A soft ring on each piston rod of an air slide ends the outward stroke when the outer adjuster is backed off. It sits on a 5.96 mm rod against an 11 mm flange, and at full stroke the flat end of the rod cover stands 2 mm in front of that flange, with a hole that opens to 6.6 mm at its face. The surrounding bore is 12 mm wide, 12.6 mm at the end of the stroke, and air must pass freely round the ring; each ring takes 79 N steadily and 250 N in a blow, it must stay in place on the rod without glue, and 4,000 are needed a year.

The gap at full stroke fixes the thickness at 2 mm. The rest is a plain ring in polyurethane (TPU), moulded in a two-part tool that parts at half height.

The hole is 5.6 mm, so the ring stretches by about 6% on the rod and stays where it is pushed. Chamfers of 0.3 mm at both ends of the hole help it over the rod's end, and with equal faces it cannot be fitted the wrong way round.

The outside is 9 mm, and the stretch widens it to about 9.3 mm on the rod. This leaves about 1.4 mm all round for air, and the ring has room to bulge when squeezed. Against the cover it bears at least between 6.6 and 8.4 mm, the width of its face before it is stretched. That is an area of 21 mm²: at most 3.7 MPa under the steady push and 12 MPa in the blow.

The part in build123d (millimetres):

```python
"""Rod bumper."""

import math
from build123d import *

DRILL_POINT = 140
LEAD = 0.3  # chamfer at the mouths of holes and seats, and on the edges of blocks
ROD_BUMPER_D, ROD_BUMPER_ID, ROD_BUMPER_T = 9, 5.6, 2
ON_BASE = (Align.CENTER, Align.CENTER, Align.MIN)


def outline(corners):
    """A face through corners (u, v), or (u, v, radius) where they are rounded."""
    with BuildSketch() as face:
        with BuildLine():
            Polyline([c[:2] for c in corners], close=True)
        make_face()
        for u, v, radius in (c for c in corners if len(c) == 3):
            fillet(face.vertices().sort_by_distance((u, v, 0))[0], radius)
    return face.sketch


def turned(profile):
    """A solid of revolution about z through (diameter, z)."""
    with BuildPart() as solid:
        with BuildSketch(Plane.XZ):
            add(outline([(d / 2, *rest) for d, *rest in profile]))
        revolve(axis=Axis.Z)
    return solid.part


def point(d):
    """Length of a drill's point."""
    return d / 2 / math.tan(math.radians(DRILL_POINT / 2))


def hole(*steps, lead=LEAD, pointed=False, exit_lead=0):
    """The room of a hole from z = 0 down, through steps (diameter, depth)."""
    mouth, (last, end) = steps[0][0], steps[-1]
    profile = [(0, 0), (mouth + 2 * lead, 0), (mouth, -lead)]
    for (d, depth), (smaller, _) in zip(steps, steps[1:]):
        profile += [(d, -depth), (smaller, -depth)]
    profile += [(last, exit_lead - end), (last + 2 * exit_lead, -end)] if exit_lead else [(last, -end)]
    return turned(profile + [(0, -end - point(last) * pointed)])


def disc(d, length, edge):
    with BuildPart() as blank:
        Cylinder(d / 2, length, align=ON_BASE)
        chamfer(blank.edges().filter_by(GeomType.CIRCLE), edge)
    return blank.part


with BuildPart() as bumper:
    add(disc(ROD_BUMPER_D, ROD_BUMPER_T, LEAD))
    with Locations((0, 0, ROD_BUMPER_T)):
        add(hole((ROD_BUMPER_ID, ROD_BUMPER_T), exit_lead=LEAD), mode=Mode.SUBTRACT)

result = bumper.part
```
